The blower of an air shower has a spiral casing between two flat sides. This is the side where the air enters. Sizes are in mm from the shaft: x across, z up, y outward from this side's inner face.

- The casing's wall, 1 thick, is welded on edge to the inner face. Its outside lies at x -137 and 181 and z 115, with a 125 radius at the upper left. The outlet neck runs from x 69 to 181, up to z 197, where a flange is welded across the wall and the top edges of both sides.
- The wheel, 206 in diameter, is fitted and removed through this side.
- An inlet cone with a 240 flange then covers the opening, on three M4 screws on a 226 circle. Their nuts must be fixed.
- Two rubber mounts with M5 studs at x -115 and 160, y 16, their tops at z -175.
- Load: up to half of a blower of about 13 kg, and 5 N m of starting torque.
- Dry, filtered room air; 800 a year.

The wheel decides the opening. At 210 mm it passes the 206 mm wheel with 2 mm to spare all round, and the cone's flange covers it afterwards.

Round the casing the plate stands at least 7 mm outside the wall, which gives the weld a ledge. Three 5.4 mm holes on the 226 circle take M4 clinch nuts, so the cone comes off without a hand inside.

The foot is folded from the same sheet, 26 mm outward at the bottom, with 5.5 mm holes for the mounts. The mount at x -115 is nearer the shaft and bears up to 13 × 9.81/2 × 160/275 = 37 N, and the torque adds 5/0.275 = 18 N if this side takes it all. At 16 mm of lever that is 880 N mm. Spread over 50 mm of 1.5 mm sheet it gives 47 MPa, which DC01 carries easily.

Laser cutting and one fold make the whole piece. It is zinc plated against rust after the casing is welded, because welding would burn the zinc off and give harmful fumes.

The part in CadQuery (millimetres):

```python
"""Inlet cheek. Here y is up, and outward is -z."""

import cadquery as cq

CLEAR = {3: 3.4, 4: 4.5, 5: 5.5, 6: 6.6, 8: 9}
CLINCH = {4: 5.4, 5: 6.4, 6: 8.7}
STUD = 5  # thread of the mounts' studs
T_CHEEK = 1.5
MOUNT_Y = (-115, 160)
FOOT_W = 26
FOOT_HOLE = 16
FOOT_DROP = 175
OUTLET_Y = (70, 180)
OUTLET_UP = 197
SPIRAL = [(OUTLET_Y[1], -158, 168), (-136, -158, 146), (-136, 114, 124), (22, 114, 120), (OUTLET_Y[0], 86, 5)]  # corner, radius; the last is the tongue
CHEEK_RIM = 8
INLET_HOLE = 210
CONE_PCD = 226


def cheek(out):
    """Side of the scroll, its inner face on z = 0, with a foot folded outward (out is 1 or -1)."""
    left, right, crown = SPIRAL[2][0] - CHEEK_RIM, OUTLET_Y[1] + CHEEK_RIM, SPIRAL[2][1] + CHEEK_RIM
    neck, knee = OUTLET_Y[0] - CHEEK_RIM, 10 - FOOT_DROP
    t = out * T_CHEEK
    middle = (left + right) / 2
    side = (
        cq.Workplane("XY")
        .polyline([(left, knee), (right, knee), (right, OUTLET_UP), (neck, OUTLET_UP), (neck, crown), (left, crown)])
        .close()
        .extrude(t)
        .edges(cq.selectors.NearestToPointSelector((left, crown, t / 2)))
        .fillet(SPIRAL[2][2] + CHEEK_RIM)
        .edges(cq.selectors.NearestToPointSelector((neck, crown, t / 2)))
        .fillet(CHEEK_RIM)
    )
    foot = (
        cq.Workplane("YZ", origin=(left, 0, 0))
        .polyline([
            (knee, 0), (-FOOT_DROP, 0), (-FOOT_DROP, out * FOOT_W),
            (-FOOT_DROP + T_CHEEK, out * FOOT_W), (-FOOT_DROP + T_CHEEK, t), (knee, t),
        ])
        .close()
        .extrude(right - left)
        .edges(cq.selectors.NearestToPointSelector((middle, -FOOT_DROP, 0)))
        .fillet(2 * T_CHEEK)
        .edges(cq.selectors.NearestToPointSelector((middle, -FOOT_DROP + T_CHEEK, t)))
        .fillet(T_CHEEK)
    )
    mounts = (
        cq.Workplane("XZ", origin=(0, -FOOT_DROP, 0))
        .pushPoints([(y, out * FOOT_HOLE) for y in MOUNT_Y])
        .circle(CLEAR[STUD] / 2)
        .extrude(5, both=True)
    )
    return side.union(foot).cut(mounts)


inlet = cq.Workplane("XY").circle(INLET_HOLE / 2).extrude(5, both=True)
cone_holes = (
    cq.Workplane("XY")
    .polarArray(CONE_PCD / 2, 0, 360, 3)
    .circle(CLINCH[4] / 2)
    .extrude(5, both=True)
)

result = cheek(-1).cut(inlet).cut(cone_holes)
```
